- Closes a solenoid coil against water and carries its plug connector.
- Datum: the coil's axis and its front face. The steel can is 63 mm outside, 56.8 inside and 73 long, with a 12 mm slot on top from the front to 32 mm. Washers fill the first and last 5 mm.
- The winding inside is 54 mm across.
- The connector face lies 37.5 mm above the axis, centred 17 mm from the front, and takes a 28 mm square gasket.
- Three blades, 6.3 x 0.8 mm, stand 11 mm out of it, 9 mm from the centre: two in line with the axis, the earth blade to one side. Each has a 2 mm hole 2.5 mm below the face.
- In the centre sits an M3 insert, 4 mm across and 5 long; the screw's tip reaches 5.3 mm down.
- About 125 °C inside, IP65, plugs pulled by hand.
- 20,000 a year.

Water must find no gap, and the winding must lose its heat. One shot of compound does both: it enters through the can's slot, fills the 1.4 mm between winding and can, and forms the connector base in the same piece.

BMC is a thermoset, so it does not soften at 125 °C, and it shrinks very little round the steel. It is transfer moulded, which is gentle on the fine wire.

The base is 34 x 32 mm at its foot and tapers by 1°. At the face that leaves a margin of more than 1 mm round the gasket, inside a 0.5 mm chamfer. It stands 6 mm above the can. Compound runs through the blades' holes and locks them against pulling. Under the insert a 3 mm bore goes on to 7 mm, so the screw clamps before it bottoms. The rear corners are rounded 3 mm.

The model, in CadQuery:

```python
"""Coil casing."""

from math import radians, sqrt, tan

import cadquery as cq

EDGE = 0.5
CAN_D = 63
CAN_L = 73
CAN_BORE = 56.8
WASHER_SEAT = 57.5
WASHER_T = 5
SLOT_L, SLOT_W, EARTH_HOLE, SPOT_D, SPOT_DEEP = 32, 12, 2.5, 8, 1.6  # in the can, under the connector base
FLANGE_D, FLANGE_T, FLANGE_DRAFT, BARREL_D = 54, 2, 2, 33.8
RIB_X, RIB_W, EAR_TOP = 20, 3, 29.5  # ribs centre the bobbin in the can; two ears key it in the slot and hold the terminal block
LEAD_SLOT, LEAD_OUT = 1.2, 1.75
WIRE_D = 0.55
BOBBIN_L = CAN_L - 2 * WASHER_T
BASE_L, BASE_W, BASE_TOP, BASE_R, PLUG_AT = 34, 32, 37.5, 3, 17
BLADE_W, BLADE_T, BLADE_R, BLADE_UP = 6.3, 0.8, 9, 11  # EN 175301-803 form A
BLADE_TIP, KEY_D, KEY_DOWN, BLADE_DOWN = 1, 2, 2.5, 9.5
BLOCK_L, BLOCK_W, TOWER_L, TOWER_H = 24, 9, 2.8, 3.5
EARTH_DOWN, TANG_W, TANG_L = BASE_TOP - CAN_D / 2 + SPOT_DEEP, 2.45, 2.8  # the tang's corners bite into the earth hole
INSERT_D, INSERT_L, INSERT_HOLE = 4, 5, 7  # M3
DRAFT = 0.5
SCREW_D = 3


def rod(d, z0, z1):
    """A cylinder on the z axis."""
    return cq.Workplane("XY", origin=(0, 0, z0)).circle(d / 2).extrude(z1 - z0)


def top_of_coil(height):
    """A workplane under the middle of the plug, at this height over the coil's axis; its x runs along the axis."""
    return cq.Workplane(cq.Plane((0, height, PLUG_AT), (0, 0, 1), (0, 1, 0)))


def can_openings():
    """The slot that the terminals slide along, and the spot-faced hole for the earth blade's tang."""
    end = SLOT_L - SLOT_W / 2 - PLUG_AT
    slot = (
        top_of_coil(0)
        .moveTo(-PLUG_AT, -SLOT_W / 2)
        .lineTo(end, -SLOT_W / 2)
        .threePointArc((end + SLOT_W / 2, 0), (end, SLOT_W / 2))
        .lineTo(-PLUG_AT, SLOT_W / 2)
        .close()
        .extrude(CAN_D / 2)
    )
    hole = top_of_coil(0).center(0, BLADE_R).circle(EARTH_HOLE / 2).extrude(CAN_D / 2)
    spot = top_of_coil(CAN_D / 2).center(0, BLADE_R).circle(SPOT_D / 2).extrude(-SPOT_DEEP)
    return slot.union(spot).union(hole)


def winding_room():
    """The room between the bobbin's drafted flanges, out to the can."""
    rim = FLANGE_T - (CAN_D - BARREL_D) / 2 * tan(radians(FLANGE_DRAFT))
    return (
        cq.Workplane("XZ")
        .polyline([(BARREL_D / 2, FLANGE_T), (CAN_D / 2, rim), (CAN_D / 2, BOBBIN_L - rim), (BARREL_D / 2, BOBBIN_L - FLANGE_T)])
        .close()
        .revolve(360, (0, 0, 0), (0, 1, 0))
    )


def make_bobbin():
    ribs = (
        cq.Workplane("XY")
        .pushPoints([(-RIB_X, 0), (RIB_X, 0)])
        .rect(RIB_W, CAN_BORE)
        .extrude(BOBBIN_L)
        .intersect(rod(CAN_BORE, 0, BOBBIN_L))
    )
    ear_x = (SLOT_W + BLOCK_W) / 4
    ears = (
        cq.Workplane("XY")
        .pushPoints([(-ear_x, EAR_TOP / 2), (ear_x, EAR_TOP / 2)])
        .rect((SLOT_W - BLOCK_W) / 2, EAR_TOP)
        .extrude(FLANGE_T)
    )
    return rod(FLANGE_D, 0, BOBBIN_L).union(ribs).union(ears).cut(winding_room())


def make_lead(side, foot):
    """One end of the wire, led up along its blade."""
    floor, top = BASE_TOP - BLADE_DOWN, BASE_TOP - KEY_DOWN - KEY_D / 2 - 0.2
    blade = PLUG_AT + side * BLADE_R
    rise, face = blade + side * LEAD_OUT, blade + side * (BLADE_T + WIRE_D - 0.05) / 2
    points = [(0, foot, blade), (0, foot, rise), (0, floor, rise), (0, floor + 2, face), (0, top, face)]
    path = cq.Wire.makePolygon([cq.Vector(*p) for p in points]).fillet(1)
    return cq.Workplane("XY", origin=(0, foot, blade)).circle(WIRE_D / 2).sweep(path, transition="transformed")


def make_terminal_block():
    """A block on the winding, with a tower for each live blade and a notch for each end of the wire."""
    floor = BASE_TOP - BLADE_DOWN
    towers = (
        top_of_coil(floor)
        .pushPoints([(-BLADE_R, 0), (BLADE_R, 0)])
        .rect(TOWER_L, BLOCK_W)
        .extrude(TOWER_H, taper=DRAFT)
    )
    notches = (
        top_of_coil(floor + TOWER_H)
        .pushPoints([(-BLOCK_L / 2, 0), (BLOCK_L / 2, 0)])
        .rect(BLOCK_L - 2 * BLADE_R - BLADE_T + 0.2, LEAD_SLOT)
        .extrude(-2 * TOWER_H, taper=DRAFT)
    )
    return top_of_coil(floor).rect(BLOCK_L, BLOCK_W).extrude(-TOWER_H).union(towers).cut(notches)


def both_sides(half):
    """A closed outline from its right half."""
    return half + [(-x, y) for x, y in reversed(half)]


BLADE_TOP = [(BLADE_W / 2, BLADE_UP - BLADE_TIP), (BLADE_W / 2 - BLADE_TIP, BLADE_UP)]
LIVE_OUTLINE = both_sides([(BLADE_W / 2 - 0.3, -BLADE_DOWN), (BLADE_W / 2, EDGE - BLADE_DOWN), *BLADE_TOP])
EARTH_OUTLINE = both_sides([(TANG_W / 2 - 0.3, -EARTH_DOWN - TANG_L), (TANG_W / 2, EDGE - EARTH_DOWN - TANG_L), (TANG_W / 2, -EARTH_DOWN),
                            (BLADE_W / 2, -EARTH_DOWN), *BLADE_TOP])


def make_blade(plane, x, z, outline=LIVE_OUTLINE):
    """A blade standing in the top of the base."""
    return (
        cq.Workplane(plane, origin=(x, BASE_TOP, z))
        .polyline(outline)
        .close()
        .moveTo(0, -KEY_DOWN)
        .circle(KEY_D / 2)  # keys it in the casing
        .extrude(BLADE_T / 2, both=True)
    )


def moulded_in():
    """What the casing is moulded round inside the can and the base."""
    return [
        make_bobbin().translate((0, 0, WASHER_T)),
        make_lead(-1, BARREL_D / 2 + WIRE_D),
        make_lead(1, FLANGE_D / 2 - WIRE_D),
        make_terminal_block(),
        make_blade("XY", 0, PLUG_AT + BLADE_R),
        make_blade("XY", 0, PLUG_AT - BLADE_R),
        make_blade("ZY", BLADE_R, PLUG_AT, EARTH_OUTLINE),
    ]


def connector_base():
    foot = sqrt(CAN_D**2 - BASE_W**2) / 2 - 1
    outline = cq.Sketch().rect(BASE_L, BASE_W).vertices(">X").fillet(BASE_R).reset()
    return (
        top_of_coil(foot)
        .placeSketch(outline)
        .extrude(BASE_TOP - foot, taper=1)
        .faces(">Y")
        .edges()
        .chamfer(0.5)
    )


casing = (
    connector_base()
    .cut(rod(CAN_D, 0, CAN_L))
    .union(can_openings())
    .union(rod(CAN_BORE, WASHER_T, CAN_L - WASHER_T))
    .cut(rod(WASHER_SEAT, 0, WASHER_T))
    .cut(rod(FLANGE_D, 0, CAN_L))
)
for piece in moulded_in():
    casing = casing.cut(piece)

result = casing.copyWorkplane(top_of_coil(BASE_TOP)).cboreHole(SCREW_D, INSERT_D, INSERT_L, INSERT_HOLE)
```
